A quadcopter's body is lowered onto its frame and has to find the same place every time; a block on each side of the floor does that. From the block's centre, the 2 mm floor has two 2.3 mm holes at 6 mm fore and aft. The body wall has a recess 22.2 mm long, open below, whose back is 7 mm outboard and whose roof is 9 mm above the floor. A 2.7 mm hole through the wall, which is 3 mm thick there, lies 4.5 mm above the floor at mid-length. Electronics begin 8 mm inboard. A hard landing loads each block with about 15 N in any direction. Two are needed, and the body will come off many times.

The recess sets the block's length and height: 22 mm, for 0.1 mm of play at each end, and 9 mm, so the body rests on it. With a width of 14 mm it reaches the back of the recess and stays 1 mm clear of the electronics. The outer top edge has a 1 mm bevel that leads into the recess.

Screws enter from two directions, and plywood holds them without splitting along one grain. I saw both blocks from one bevelled strip and drill them in a jig.

All the holes are 1.6 mm pilots for 2.2 mm tapping screws. Two go right through from below, so the block can't turn on the floor. The third enters the outer face at mid-height, 9 mm deep, and passes midway between the other two with over 4 mm of wood on each side.

CAD program (CadQuery, mm):

```python
"""Key block."""

from math import radians, tan
import cadquery as cq

BLOCK_W = 14
BLOCK_H = 9
BLOCK_PILOT = 1.6
KEY_L, KEY_PITCH, KEY_LEAD, KEY_DRILL = 22, 12, 1, 9  # length, pitch of the two floor screws, bevel, depth of the pilot in the outer face


def drill_point(d, angle=118):
    """Height of a drill's cone."""
    return d / 2 / tan(radians(angle / 2))


def key_section():
    """Across the craft and up; the outer top edge leads into the side's housing."""
    half = BLOCK_W / 2
    return [(-half, 0), (half, 0), (half, BLOCK_H - KEY_LEAD), (half - KEY_LEAD, BLOCK_H), (-half, BLOCK_H)]


pilot = (
    cq.Workplane("XY", origin=(0, BLOCK_W / 2, BLOCK_H / 2))
    .polyline([(0, 0), (BLOCK_PILOT / 2, 0), (BLOCK_PILOT / 2, -KEY_DRILL), (0, -KEY_DRILL - drill_point(BLOCK_PILOT))])
    .close()
    .revolve(360, (0, 0), (0, 1))
)
block = (
    cq.Workplane("YZ")
    .polyline(key_section())
    .close()
    .extrude(KEY_L / 2, both=True)
    .faces("<Z")
    .workplane(origin=(0, 0, 0))
    .rarray(KEY_PITCH, 1, 2, 1)
    .hole(BLOCK_PILOT)
    .cut(pilot)
)

result = block
```
